Needed 300 times a year, this plate closes the underside of a robot's pedestal against dust, and comes off to reach the waist motor. The pedestal stands on four corner feet; between them its underside is recessed 5 mm above the floor in the shape of a cross, whose arms are 156 mm wide and 242 mm long overall, centred on the waist axis. M4 threads open into the recess at x = ±71, y = ±71, a gasket takes up 0.4 mm when squeezed, and nothing may touch the floor.

The plate only keeps dust out, so it is a flat laser-cut blank of 1.5 mm aluminium, with no bends.

Height decides the thickness. From the 5 mm recess, the gasket takes 0.4 mm, the plate 1.5 mm and an M4 button head 2.2 mm, which leaves 0.9 mm above the floor.

The outline follows the cross: 154 mm wide arms, 241 mm long overall. That gives 1 mm of play beside the feet and 0.5 mm at the ends. Four 4.5 mm holes sit near the inner corners, where more than 6 mm of metal remains between hole and edge. The shape is the same in all four quarters, so it fits in any quarter turn.

The part in CadQuery (millimetres):

```python
"""Bottom plate."""

import cadquery as cq

CLEAR = {2.5: 2.9, 3: 3.4, 4: 4.5, 5: 5.5, 6: 6.6, 8: 9}
BOTTOM_ARM, BOTTOM_END, BOTTOM_SCREWS, SHEET = 77, 120.5, 71, 1.5


def cross(arm, end, r, thick):
    along_x = cq.Workplane("XY").box(2 * end, 2 * arm, thick, centered=(True, True, False)).edges("|Z").fillet(r)
    along_y = cq.Workplane("XY").box(2 * arm, 2 * end, thick, centered=(True, True, False)).edges("|Z").fillet(r)
    inner_corners = cq.selectors.BoxSelector((-arm - 1, -arm - 1, -1), (arm + 1, arm + 1, thick + 1))
    return along_x.union(along_y).edges(inner_corners).fillet(1)


def make_bottom_plate():
    return (
        cross(BOTTOM_ARM, BOTTOM_END, 5, SHEET)
        .faces(">Z")
        .workplane(origin=(0, 0, SHEET))
        .rarray(2 * BOTTOM_SCREWS, 2 * BOTTOM_SCREWS, 2, 2)
        .hole(CLEAR[4])
    )


result = make_bottom_plate()
```
